This is the fixed axle of a grease-fed cam roller, clamped to a lever. Needles roll directly on it. Distances run from the lever's face towards the roller.

- Lever: 16 H7 hole, 16 mm thick; M16 x 1.5 nut, 14.8 mm high, 55 N m.
- Press-on plate from 0 to 2.8: bore 16.1, inner edge chamfered 0.6; the axle stops it.
- 24 needles, 2 x 11.8, centred at 9.8 in a 24.5 bore; play 0.02.
- Ring's thrust faces at 2.9 and 16.7: float 0.2; the axle retains the outer one, in a 29 mm recess.
- Seal lip at 18.05: free bore 26.9, stretched by 0.3.
- R 1/8 fittings, 9 mm long, at either end; grease at 30 bar to the needles.
- A 2 x 12 screwdriver holds the axle during tightening.
- Load 10 mm out: 15,000 N standing, 3,000 N running.
- 20,000 a year.

The surface must be hard for the needles while the shank bends: 15,000 N x 10 mm over 400 mm³ is 375 MPa. Case-hardened 20MnCr5 gives both. A cold-headed blank saves turning the 27.2 mm flange out of bar; turning, grinding and honing follow.

The raceway is 24.5 - 4 - 0.02 = 20.48 mm across. It is 14.0 mm long, which gives the 13.8 mm ring land its float. A shallow relief at the flange lets the hone run out. The plate's seat is 16.14 mm, a 0.04 mm press fit, with a 0.6 mm fillet under the plate's chamfer. The flange's rim tapers to 26.8 mm, so the lip slides on.

Both ends have Rp 1/8 ports, joined by a 4 mm bore. A 2 mm hole to the needles starts beyond the head port's thread. That port is sunk 2.5 mm, so the screwdriver slot misses its thread. The slot's curved floor centres the blade.

The part in build123d (millimetres):

```python
"""Stud; lengths count from the head's outer face towards the thread. The frame is the lever, whose face lies at 19.5."""

import math
from build123d import *

RING_W = 18
RING_BORE = 24.5
THRUST_DEPTH = 2.1
RADIAL_PLAY, END_PLAY = 0.02, 0.2
NEEDLE_D = 2
PLATE_T = 2.8
PLATE_BORE, PLATE_FIT = 16.1, 0.04  # its bore, and the interference on the seat
STUD_L = 52
FLANGE_D, FLANGE_T, RIM_CHAMFER = 27.2, 2.7, 0.5  # the side plate has the same rim
RIM_LEAD, RIM_LEAD_L = 0.2, 0.5  # cone that opens the seal's lip
LEAD_IN = 0.3  # eases needles and plate into place
RACE_D = RING_BORE - 2 * NEEDLE_D - RADIAL_PLAY
RACE_END = FLANGE_T + RING_W - 2 * THRUST_DEPTH + END_PLAY
RELIEF_W, RELIEF_FLOOR, RELIEF_DEPTH, RELIEF_R = 1, 0.6, 0.2, 0.4  # the hone's run-out at the flange
FRAME_AT = RACE_END + PLATE_T
SEAT_D, SEAT_END = PLATE_BORE + PLATE_FIT, FRAME_AT - 0.1  # it ends inside the plate, clear of the frame
SEAT_R = 0.6  # ground fillet at the shoulder, under a chamfer of the plate
SHANK_D = 16  # ISO 286 h7, for an H7 hole
THREAD_L = 17
TIP_CHAMFER = 1
THREAD_START = STUD_L - THREAD_L
RUN_OUT_W, RUN_OUT_DEPTH = 0.8, 0.45  # each flank of the vee between thread and shank
SHANK_END = THREAD_START - 2 * RUN_OUT_W
SLOT_W = 2.1  # widened for an ISO 2380 blade 2 x 12, the smallest that spans the port
SLOT_DEPTH, SLOT_R = 3.5, 12  # its sawn floor centres the blade and lets it in by 1.9
MARK_D, MARK_AT = 1.2, 10  # dimple in the head, on the side of the raceway's grease hole
PORT_D = 9.728
PORT_DRILL, PORT_DEPTH, PORT_RUN_OUT = 8.55, 11, 3
PORT_MOUTH, CENTRE_ANGLE = 10.3, 60  # each thread starts in a seat for the grinder's centre
HEAD_SINK = 2.5  # the head's port is counterbored, so that its seat and thread lie whole below the slot
DRILL_POINT = 118
BORE_D = 4  # from port to port
RACE_HOLE_D, RACE_HOLE_AT = 2, 12.5  # feeds the needles
SHANK_HOLE_D, SHANK_HOLE_AT = 3, FRAME_AT + 8  # a third inlet, open until the frame's bore covers it
CROSS_HOLES = [(RACE_HOLE_D, RACE_HOLE_AT, RACE_D), (SHANK_HOLE_D, SHANK_HOLE_AT, SHANK_D)]
HOLE_CHAMFER = 0.25  # left on both after grinding
UP = (Align.CENTER, Align.CENTER, Align.MIN)


def rims(piece, d):
    """The circular edges of diameter d, lowest first."""
    circles = piece.edges().filter_by(GeomType.CIRCLE)
    return circles.filter_by(lambda edge: abs(2 * edge.radius - d) < 0.001).sort_by(Axis.Z)


def point_length(d):
    """Length of the cone that a drill of diameter d leaves."""
    return d / 2 / math.tan(math.radians(DRILL_POINT / 2))


def rim(outside, inside):
    """Corners (radius, z) of the rim of flange or plate, from the height of its outer face to that of its thrust face."""
    r, way = FLANGE_D / 2, math.copysign(1, inside - outside)
    return [(r - RIM_CHAMFER, outside), (r, outside + way * RIM_CHAMFER), (r, inside - way * RIM_LEAD_L), (r - RIM_LEAD, inside)]


relief = RACE_D / 2 - RELIEF_DEPTH
with BuildPart() as stud:
    with BuildSketch(Plane.XZ):
        Polygon((0, 0), *rim(0, FLANGE_T), (relief, FLANGE_T), (relief, FLANGE_T + RELIEF_FLOOR),
                (RACE_D / 2, FLANGE_T + RELIEF_W), (RACE_D / 2, RACE_END),
                (SEAT_D / 2, RACE_END), (SEAT_D / 2, SEAT_END - LEAD_IN),
                (SHANK_D / 2, SEAT_END), (SHANK_D / 2, SHANK_END),
                (SHANK_D / 2 - RUN_OUT_DEPTH, SHANK_END + RUN_OUT_W),
                (SHANK_D / 2, THREAD_START), (SHANK_D / 2, STUD_L), (0, STUD_L), align=None)
    revolve(axis=Axis.Z)
    chamfer(rims(stud, RACE_D)[-1], LEAD_IN)
    chamfer(rims(stud, SHANK_D)[-1], TIP_CHAMFER)
    fillet(rims(stud, 2 * relief)[0], RELIEF_R)
    fillet(rims(stud, SEAT_D)[0], SEAT_R)
    # A tapped port in each end, and the bore between them
    Cylinder(PORT_MOUTH / 2, HEAD_SINK, align=UP, mode=Mode.SUBTRACT)
    for end, sink in (Plane.YX, HEAD_SINK), (Plane.XY.offset(STUD_L), 0):
        with Locations(end.offset(-sink)):
            CounterSinkHole(PORT_D / 2, PORT_MOUTH / 2, PORT_DEPTH - sink, CENTRE_ANGLE)
            Hole(PORT_DRILL / 2, PORT_DEPTH + PORT_RUN_OUT - sink)
        with Locations(end.offset(-PORT_DEPTH - PORT_RUN_OUT - point_length(PORT_DRILL))):
            Cone(0, PORT_DRILL / 2, point_length(PORT_DRILL), align=UP, mode=Mode.SUBTRACT)
    Hole(BORE_D / 2)
    for d, at, across in CROSS_HOLES:
        with Locations(Plane((0, across / 2, at), z_dir=(0, 1, 0))):
            CounterSinkHole(d / 2, d / 2 + HOLE_CHAMFER, across / 2, 90)
    # Slot and mark
    with BuildSketch(Plane.XZ), Locations((0, SLOT_DEPTH - SLOT_R)):
        Circle(SLOT_R)
    extrude(amount=SLOT_W / 2, both=True, mode=Mode.SUBTRACT)
    with Locations((0, MARK_AT)):
        Cone(MARK_D / 2, 0, point_length(MARK_D), align=UP, mode=Mode.SUBTRACT)

result = stud.part
```
